Between a tail spindle and the plate from which a welding table hangs, a disc is needed that joins the two.

- Spindle side: 150 mm flange with a pilot 79.96 mm across and 12 mm long; six M12 × 30 screws on a 116 mm circle, 13 mm of which go into the flange
- Table side: a flat hanger plate lies full against the disc; eight M12 screws on a 320 mm circle, the first at 22.5°, reach 18 mm in; a 79.96 mm plug enters 12 mm to centre it
- The hanger must be pushed off for service
- A fixed pointer behind the disc, 176.5 mm above the axis, shows the table's level position; the disc needs a mark there
- Load: 5.4 kN across the axis
- 40 a year

Both neighbours centre on the same size, so one 80 mm bore straight through serves them. Two 12 mm pilots need 24 mm; I make the disc 30 mm thick, which leaves 6 mm between them and gives the hanger's screws their 18 mm of thread.

The spindle's screws are sunk 13 mm, so their heads lie below the face and the hanger sits flat. That leaves 17 mm under each head, and 13 of the 30 mm reach the flange.

The diameter is 400 mm. The eight M12 threads would fit a smaller disc, but the zero mark, a 4.5 mm hole at 176.5 mm, then keeps over 20 mm of metal outside it.

Six M5 threads on a 240 mm circle take jacking screws from behind. The blank is plasma cut from S235 plate; bore and counterbores are machined in one set-up, so that they share a centre.

CAD program (FreeCAD, mm):

```python
"""Tail faceplate."""

import math

import FreeCAD as App
import Part
from FreeCAD import Vector

CLEAR = {3: 3.4, 4: 4.5, 5: 5.5, 6: 6.6, 8: 9, 10: 11, 12: 13.5, 16: 18, 20: 22}
COUNTERBORE = {4: 7.8, 5: 9.8, 6: 11, 8: 15, 10: 18, 12: 20, 16: 28}
LEAD_IN = 0.5


class Bolts:
    def __init__(self, m, pcd, count, start=0):
        self.m = m
        self.pcd = pcd
        self.count = count
        self.start = start


AXIS_Z = 890
TAIL_TOP = 1065
SPINDLE_BOLTS = Bolts(12, 116, 6)
POINTER_T = 3
ZERO_MARK = (4.5, (0, TAIL_TOP + POINTER_T / 2 - AXIS_Z))  # a hole in the tail faceplate stands at the pointer when the table is level
FACEPLATE_T = 30
TAIL_PLATE_D = 400
PLUG_D = 80
DROP_BOLTS = Bolts(12, 320, 8, 22.5)
SLIP_BOLTS = Bolts(5, 240, 6, 30)


def polar(radius, angle, z=0):
    return Vector(radius * math.cos(math.radians(angle)), radius * math.sin(math.radians(angle)), z)


def circle(bolts, z=0):
    return [polar(bolts.pcd / 2, bolts.start + 360 * k / bolts.count, z) for k in range(bolts.count)]


def drilled(places, d, depth):
    return [Part.makeCylinder(d / 2, depth, p - Vector(0, 0, depth)) for p in places]


def cleared(places, d, height):
    """A counterbore or spot face that rises from its seat."""
    return [Part.makeCylinder(d / 2, height, p) for p in places]


def counterbored(seats, m, grip, height):
    return drilled(seats, CLEAR[m], grip) + cleared(seats, COUNTERBORE[m], height)


def bored(d, depth):
    """A bore with a lead-in at its mouth."""
    return [
        Part.makeCylinder(d / 2, depth - LEAD_IN, Vector(0, 0, -depth)),
        Part.makeCone(d / 2, d / 2 + LEAD_IN, LEAD_IN, Vector(0, 0, -LEAD_IN)),
    ]


def faceplate(d, bolts):
    plate = Part.makeCylinder(d / 2, FACEPLATE_T, Vector(0, 0, -FACEPLATE_T))
    holes = bored(PLUG_D, FACEPLATE_T)
    holes += counterbored(circle(bolts, -13), bolts.m, FACEPLATE_T, 13)
    holes += drilled(circle(DROP_BOLTS), 12, FACEPLATE_T)
    holes += drilled(circle(SLIP_BOLTS), 5, FACEPLATE_T)  # jacking threads
    return plate.cut(holes)


part = faceplate(TAIL_PLATE_D, SPINDLE_BOLTS)
part = part.cut(drilled([Vector(*ZERO_MARK[1], 0)], ZERO_MARK[0], FACEPLATE_T))

result = part.removeSplitter()
Part.show(result)
```
